- Hinge pin on which the thigh half of a prosthetic knee rocks by about 2° at every step.
- Datum: the middle plane. An aluminium block holds the pin in a 9.98 mm reamed bore that reaches 13.9 mm to each side.
- Beyond it, a PTFE-fabric bush of 10 mm bore runs on the pin from 15 to 22 mm on each side.
- Thin covers close the holes at 22 mm on each side, and the pin may not push on them.
- The block has an M5 tapped hole on the middle plane, square to the pin.
- Worst load: 4.5 kN on one bush, at the heel proof load.
- The pin must stay in place sideways, yet come out for service.
- Keep it light. Sweat. Yearly need: 2,000.

PTFE fabric wants a hard, smooth, rust-free shaft, so the pin is stainless 420, hardened and ground to 9.97 mm. That leaves 0.03 mm in the bushes and slides closely into the block.

The bush's load acts about 5 mm outside the block: 4.5 kN × 5 mm is 22.5 Nm. A 5 mm bore right through saves nearly 7 g and costs only 6% of the bending strength. The remaining 91 mm³ see about 250 MPa, far below the yield of hardened 420.

A groove at the middle, 8.4 mm in diameter and 5.2 mm wide, takes the tip of an M5 set screw. The pin cannot walk, and the screw raises no burr on the ground surface that would jam it on the way out. The groove lies well inside the block, away from the bushes. At 43.6 mm long the pin stays 0.2 mm short of each cover.

The model, in CadQuery:

```python
"""Brake pin, standing on one end at z = 0; the middle plane lies at z = 21.8."""

import cadquery as cq

JOURNAL, PIN_LEAD = 0.03, 0.5  # play of a ground pin in a wrapped bush, taken off the pin; its lead-in
BRAKE_PIN_D = 10
BRAKE_PIN_BORE = 5
BRAKE_PIN_LENGTH = 43.6
LOCK_GROOVE = (8.4, 5.2)  # the groove for the tip of the M5 set screw: diameter and width

groove_d, groove_w = LOCK_GROOVE

groove = (
    cq.Workplane("XY", origin=(0, 0, (BRAKE_PIN_LENGTH - groove_w) / 2))
    .circle(BRAKE_PIN_D)
    .circle(groove_d / 2)
    .extrude(groove_w)
)

result = (
    cq.Workplane("XY")
    .circle((BRAKE_PIN_D - JOURNAL) / 2)
    .extrude(BRAKE_PIN_LENGTH)
    .faces("<Z or >Z")
    .edges()
    .chamfer(PIN_LEAD)
    .cut(groove)
    .faces(">Z")
    .workplane(origin=(0, 0, BRAKE_PIN_LENGTH))
    .hole(BRAKE_PIN_BORE)
)
```
